Two of these go into every hand punch, so 12,000 a year. One is the lever's pivot, the other carries its roller.

Each passes through 6.00 mm reamed holes in an aluminium fork that is 22 mm wide over its outsides, with a 7.4 mm slot in the middle. In the slot sits either a 7 mm aluminium web or a hardened roller 7.2 mm wide, also bored 6.00 mm. The fork's cast width can vary by a few tenths. The worst load is 1.6 kN, from the middle piece against the two cheeks.

A bought round-wire snap ring, DIN 7993 A6 with 0.8 mm wire, closes one end. The tool is used overhead, so the pin must stay in; yet it has to come out in the workshop when the cutter is changed.

A headed pin with one ring groove goes in from one side and comes out once the ring is off. The same pin fits both places.

The shank is 5.96 mm, a slip fit in the 6.00 mm holes. In double shear it sees 800 / 27.9 = 29 MPa. Bending between the middles of the bearing lengths gives about 215 MPa. Case-hardened 16MnCr5 carries that with a tough core, and its hard skin resists wear where the roller turns.

The groove is centred 23 mm under the head. With 0.8 mm wire that leaves 22.6 mm, so the ring seats even if the fork is cast a little wide. Its floor is 5.2 mm across, and 2.5 mm of shank stands beyond it.

At this quantity the pin is cold headed and its groove rolled, then it is hardened, ground and blackened. The 8 × 4 mm head takes only about 7 mm of wire, 1.2 diameters, so one blow forms it. The tip is rounded to find the holes.

The part in FreeCAD (millimetres):

```python
"""Pin. The head stands on z = 0, the shank points down."""

import FreeCAD as App
import Part
from FreeCAD import Vector

PIN_HOLE = 6
RIB = 11
PIN_D, PIN_L, PIN_HEAD_D, PIN_HEAD_T = PIN_HOLE - 0.04, 26, 8, 4
PIN_TIP_R, PIN_HEAD_R, PIN_RIM_R = 0.8, 1, 0.3
RING_WIRE = 0.8
GROOVE_D = 5.2
GROOVE_R = 0.5
END_PLAY = 0.6  # lets the ring seat whatever the cast width of the fork
GROOVE_AT = 2 * RIB + END_PLAY + RING_WIRE / 2


def circles_at(shape, z):
    """The circular edges of the shape at height z."""
    return [
        e
        for e in shape.Edges
        if isinstance(e.Curve, Part.Circle) and abs(e.Curve.Center.z - z) < 1e-6
    ]


shank = Part.makeCylinder(PIN_D / 2, PIN_L, Vector(0, 0, -PIN_L))
shank = shank.makeFillet(PIN_TIP_R, circles_at(shank, -PIN_L))

head = Part.makeCylinder(PIN_HEAD_D / 2, PIN_HEAD_T)
head = head.makeFillet(PIN_HEAD_R, circles_at(head, PIN_HEAD_T))
head = head.makeFillet(PIN_RIM_R, circles_at(head, 0))

groove = Part.makeTorus(GROOVE_D / 2 + GROOVE_R, GROOVE_R, Vector(0, 0, -GROOVE_AT))

pin = shank.fuse(head).cut(groove)

result = pin
Part.show(result)
```
